The last impeller of a drinking-water pump runs inside this cup, which must let the water out into the gap round it. Sizes run from the face that is welded to the stage plate.
- The plate has a 35.6 mm eye and a 1.5 mm air hole 46 mm above the axis, which must stay open.
- A loose sealing ring, 43 mm outside, 34 mm bore and 1.5 mm thick, lies on the plate. The cup must hold it there, free to shift 0.5 mm sideways.
- The impeller is 86 mm across, between 4 and 9.8 mm from the face. Its 33.6 mm neck passes through the cup's floor.
- A wave spring, 96 to 113 mm across, presses on the far end at 24.5 mm with 800 N.
- The casing bore is 122 mm, with up to 4 m³/h to pass.
- 20,000 a year.

The job is a thin round cup with holes, so it is deep drawn from 0.8 mm 304 and pierced afterwards, which keeps the holes true.

At 104 mm outside it leaves 9 mm to the casing for the return flow, and its rim lands on the wave spring. Between the windows it keeps about 170 mm² of section, so 800 N is under 5 MPa.

The middle of the floor is embossed 1.8 mm to cage the 1.5 mm sealing ring. The ring's rim meets the bend before its face meets the floor, so a centred ring has about 0.2 mm of end play. The embossing ends 2.6 mm from the datum, 1.4 mm short of the impeller's face. Its 35.6 mm hole clears the neck by 1 mm.

Eight 14 mm windows, centred at 12 mm, give 1,230 mm² in total, so 4 m³/h leaves at about 0.9 m/s. Some 27 mm of wall stays between them to carry the spring. A 3 mm hole over the plate's air hole allows for welding error.

CAD program (OpenSCAD, mm):

```openscad
// Outlet chamber.

$fn = 192;

STAGES = 3;
STAGE_X = 52;
STAGE_PITCH = 18;
PLATE_T = 1;
CUP_T = 0.8;
CUP_R = 52;
CUP_BEND = 1.6;
EYE_HOLE = 35.6;
NECK_POCKET = 1.8;
WINDOWS = 8;
WINDOW_D = 14;
WINDOW_Z = 12;
VENT_R = 46;
VENT_CLEAR = 3;
STACK_SPRING = [113, 96, 3]; // outside, bore, fitted height: takes up the stack's tolerances
NECK_D = 43;
STAGE_XS = [for (k = [0 : STAGES - 1]) STAGE_X + k * STAGE_PITCH];
FLOOR_X = 118;
COVER_T = 1.5;
EPS = 0.1;

function heading(a, b) = atan2(b.y - a.y, b.x - a.x);
function normal(angle) = [-sin(angle), cos(angle)];

// The arc that rounds corner b to radius r, shifted to the left of the path by side.
function bend(a, b, c, r, side) =
    let (
        start = heading(a, b),
        turn = heading(b, c) - start,
        s = sign(turn),
        centre = b - r * tan(abs(turn) / 2) * [cos(start), sin(start)] + s * r * normal(start),
        steps = ceil(abs(turn) / 7.5)
    )
    [for (i = [0 : steps]) centre + (side - s * r) * normal(start + turn * i / steps)];

// The whole path with its corners rounded, shifted to the left by side.
function skin(path, r, side) =
    let (n = len(path))
    concat(
        [path[0] + side * normal(heading(path[0], path[1]))],
        [for (i = [1 : n - 2]) each bend(path[i - 1], path[i], path[i + 1], r, side)],
        [path[n - 1] + side * normal(heading(path[n - 2], path[n - 1]))]
    );

// A round pressing: the [radius, z] corners of its middle line, and the inner radius of its bends.
module drawn(path, thickness, radius) {
    r = radius + thickness / 2;
    upper = skin(path, r, thickness / 2);
    lower = skin(path, r, -thickness / 2);
    rotate_extrude()
        polygon(concat(lower, [for (i = [len(upper) - 1 : -1 : 0]) upper[i]]));
}

// A cup whose bottom is embossed to cage the neck ring, which floats 0.5 each way.
function chamber(length) =
    let (mid = CUP_T / 2, wall = CUP_R - CUP_T / 2)
    [
        [0, NECK_POCKET + mid],
        [NECK_D / 2, NECK_POCKET + mid],
        [NECK_D / 2 + 3.5, mid],
        [wall, mid],
        [wall, length]
    ];

OUTLET_CHAMBER = chamber(FLOOR_X - COVER_T - STACK_SPRING[2] - STAGE_XS[STAGES - 1] - PLATE_T);

module make_cup(form, hole) {
    bottom = NECK_POCKET + CUP_T;
    difference() {
        drawn(form, CUP_T, CUP_BEND);
        translate([0, 0, -EPS])
            cylinder(h = bottom + 2 * EPS, d = hole);
        translate([0, VENT_R, -EPS])
            cylinder(h = bottom + 2 * EPS, d = VENT_CLEAR, $fn = 96);
    }
}

difference() {
    make_cup(OUTLET_CHAMBER, EYE_HOLE);
    for (k = [0 : WINDOWS - 1])
        rotate([0, 0, k * 360 / WINDOWS])
            translate([CUP_R, 0, WINDOW_Z])
                rotate([0, 90, 0])
                    cylinder(h = 6, d = WINDOW_D, center = true, $fn = 96);
}
```
